- Keeps the front edge of a sliding battery plate down on its tray, in a cargo drone.
- Datum: the middle of the line between two M3 bolts, on the tray's seat; y toward the rear.
- Bolts at x = ±80.
- The seat runs from y = -6 to y = 9 and lies between cheeks 182.3 mm apart. Only its outer ends, beyond x = ±73, are at full height; the middle is lower and stays open for a strap.
- The battery plate is 2 mm thick and 182 mm wide. It slides in from the rear on the level of the seat, and its front edge stops at y = 5.2.
- Load: half the pack's weight at 2 g, 54 N upward, if the drone drops its nose or bounces.
- 300 a year.

This is a bar that bridges the tray's front, with a lip over the plate's edge. I mill it from 6061 flat: outline, rebate and holes from below, then the height.

It is 182 mm long, to fit between the cheeks, and 15 mm deep like its seat. The rebate is 2.2 mm high for the 2 mm plate, and its back wall lies 0.2 mm ahead of the plate's edge. So the plate enters freely, and 3.8 mm of it sits under the lip.

At 4.5 mm high the bar keeps 2.3 mm of metal in the lip. Between its bolts it works as a beam: 54 N spread over 160 mm bends it with 1.1 N m. The 11 mm of full-height section alone has 37 mm³, so the stress is 29 MPa.

The holes are 3.4 mm, clear for M3, and the upright corners are rounded to 2 mm.

The part in build123d (millimetres):

```python
"""Tray keeper. The origin lies on the seat, 75 mm to the rear of the line between the bolts."""

from build123d import *

M3_CLEAR = 3.4
RAIL_X = 80
TRAY_W = 182
TRAY_FRONT = -81
TRAY_BOLT_Y = (-75, 88)
TRAY_BOLTS = [[(s * RAIL_X, y) for s in (1, -1)] for y in TRAY_BOLT_Y]
BATTERY_PLATE_T = 2
KEEPER_EDGE, KEEPER_LIP, KEEPER_H, KEEPER_REBATE = -70, 4, 4.5, BATTERY_PLATE_T + 0.2
FRONT_BAR_END = KEEPER_EDGE + KEEPER_LIP

with BuildPart() as keeper:
    with Locations((0, TRAY_FRONT, 0)):
        Box(TRAY_W, FRONT_BAR_END - TRAY_FRONT, KEEPER_H, align=(Align.CENTER, Align.MIN, Align.MIN))
    fillet(keeper.edges().filter_by(Axis.Z), 2)
    with Locations((0, KEEPER_EDGE, 0)):
        Box(TRAY_W, KEEPER_LIP, KEEPER_REBATE, align=(Align.CENTER, Align.MIN, Align.MIN), mode=Mode.SUBTRACT)
    with Locations(*TRAY_BOLTS[0]):
        Hole(M3_CLEAR / 2)

result = keeper.part
```
